We need 40 guide pillars a year for a blanking tool, four in each. Heights are from the press table.

The pillar stands in a 25 mm base plate, in a 25 H7 bore with a 32 H7 counterbore 8.1 deep from below. It must not pull out upwards. A stripper plate, 25 thick with 25 H7 bores, slides on it with its underside between 86 and 123. Loose running is fine there, but the plate has to go on from the top.

Higher up runs a bronze bush, bore 24 H6, that keeps punch and die in line. Its lower end moves between 205.5 and 245.5, and about 24 mm of pillar should still be inside at the top. The ram's face comes down to 275.5, and 3 mm lower after regrinding; the pillar must stay below it.

Side load is 25 N at the bush, at 60 strokes a minute, with oil once a shift.

The ram and the bush fix the length. At 270 mm the pillar ends at 270.1, which is 5.4 under the ram's face and 24.6 inside the bush at the top of the stroke.

A collar of 32 x 8 at the foot, pressed in from below, stops it from pulling out. The seat above it is 25.03, for a press fit.

The stripper runs on 24.92. Above 146 mm the pillar steps down to 23.988 for the bush, so the stripper passes the finely ground part with a millimetre to spare. As a 24 mm cantilever 180 mm long it bends 25 / 1750 = 0.014 mm.

I turn it from 16MnCr5, case harden it to 58 HRC and grind all diameters in one holding. The skin resists wear and the core stays tough. A round groove above the collar gives the wheel its run-out. Three grooves near the top hold oil, and a 2 mm chamfer leads into the bush.

CAD program (build123d, mm):

```python
"""Pillar."""

from build123d import *

GUIDE_PLAY = 0.012  # pillar in bush, H6/g5
STRIPPER_PLAY = 0.08
PILLAR_TIGHT = 0.03
PLATE_T = 25
POST_D, POST_TOP_D, PILLAR_L, PILLAR_STEP = 25, 24, 270, 146
COLLAR_D, COLLAR_H, PILLAR_CHAMFER = 32, 8, 2
COLLAR_CHAMFER = 0.5
GROOVES, GROOVE_PITCH, GROOVE_W, GROOVE_DEEP = 3, 8, 2, 0.8
RELIEF_R = 1  # round groove for the grinding wheel's run-out above the collar
STEP_L = 2

collar, seat = (COLLAR_D + PILLAR_TIGHT) / 2, (POST_D + PILLAR_TIGHT) / 2
low, high = (POST_D - STRIPPER_PLAY) / 2, (POST_TOP_D - GUIDE_PLAY) / 2
with BuildPart() as pillar:
    with BuildSketch(Plane.XZ):
        Polygon((0, 0), (collar, 0), (collar, COLLAR_H - COLLAR_CHAMFER), (collar - COLLAR_CHAMFER, COLLAR_H), (seat, COLLAR_H),
                (seat, PLATE_T), (low, PLATE_T + STEP_L), (low, PILLAR_STEP), (high, PILLAR_STEP + STEP_L),
                (high, PILLAR_L - PILLAR_CHAMFER), (high - PILLAR_CHAMFER, PILLAR_L), (0, PILLAR_L), align=None)
        with Locations((seat, COLLAR_H + RELIEF_R)):
            Circle(RELIEF_R, mode=Mode.SUBTRACT)
        with Locations([(POST_TOP_D / 2, PILLAR_L - GROOVE_PITCH * (k + 1)) for k in range(GROOVES)]):  # oil grooves
            Rectangle(2 * GROOVE_DEEP, GROOVE_W, mode=Mode.SUBTRACT)
    revolve(axis=Axis.Z)

result = pillar.part
```
